We need the moving half of the waist's end stop on a robot arm. It hangs from the underside of the rotating turret, 131 mm from the waist axis, and runs into a fixed steel blade at either end of the swing.

Take the turret's underside as datum. The turret offers a 22 mm H7 bore, 30 mm deep, with an M8 thread going on from the middle of its floor. The blade carries a buffer 30 mm across, centred 18 mm below the datum. Below the turret there is free room down to 60 mm.

In a full-speed crash the blade folds at about 19 kN, sideways, at buffer height. The part must survive that without bending, from either side, and stay in place. It works indoors, near welding. 600 a year.

The blow acts 18 mm below the turret, so the root sees 19,000 × 18 = 342 N m. The bore sets the diameter: I turn it to 21.96 mm, an easy fit in 22 H7. With a 9 mm hole through it for an M8 screw, the section modulus is about 1,010 mm³, and the stress 340 MPa. Mild steel yields at 235, so the bar is 42CrMo4, ordered tempered.

It is 60 mm long: 30 fill the seat and 30 stand out, which covers nearly the whole buffer. The seat takes the blow, and the long screw through the middle only keeps the pin from dropping out. That is why the hole may be a plain clearance hole.

A round pin meets the blade alike from both sides and needs no clocking. It is turned, parted off and faced, with 0.5 mm chamfers at both ends to lead it into the bore, then blackened.

The model, in OpenSCAD:

```openscad
// Stop pin. z = 0 is its end on the seat's floor, and z points down: the turret's underside lies at z = 30.

$fn = 96;

FIT = 0.04;
STOP_PIN = [22, 60];
PIN_SCREW_CLEAR = 9;  // M8

// The section of a ring, (radius, height), with a lead chamfer on its outer edges.
module tube(d, bore, z0, z1, lead) {
    polygon([
        [bore / 2, z0],
        [d / 2 - lead, z0],
        [d / 2, z0 + lead],
        [d / 2, z1 - lead],
        [d / 2 - lead, z1],
        [bore / 2, z1]
    ]);
}

rotate_extrude()
    tube(STOP_PIN[0] - FIT, PIN_SCREW_CLEAR, 0, STOP_PIN[1], 0.5);
```
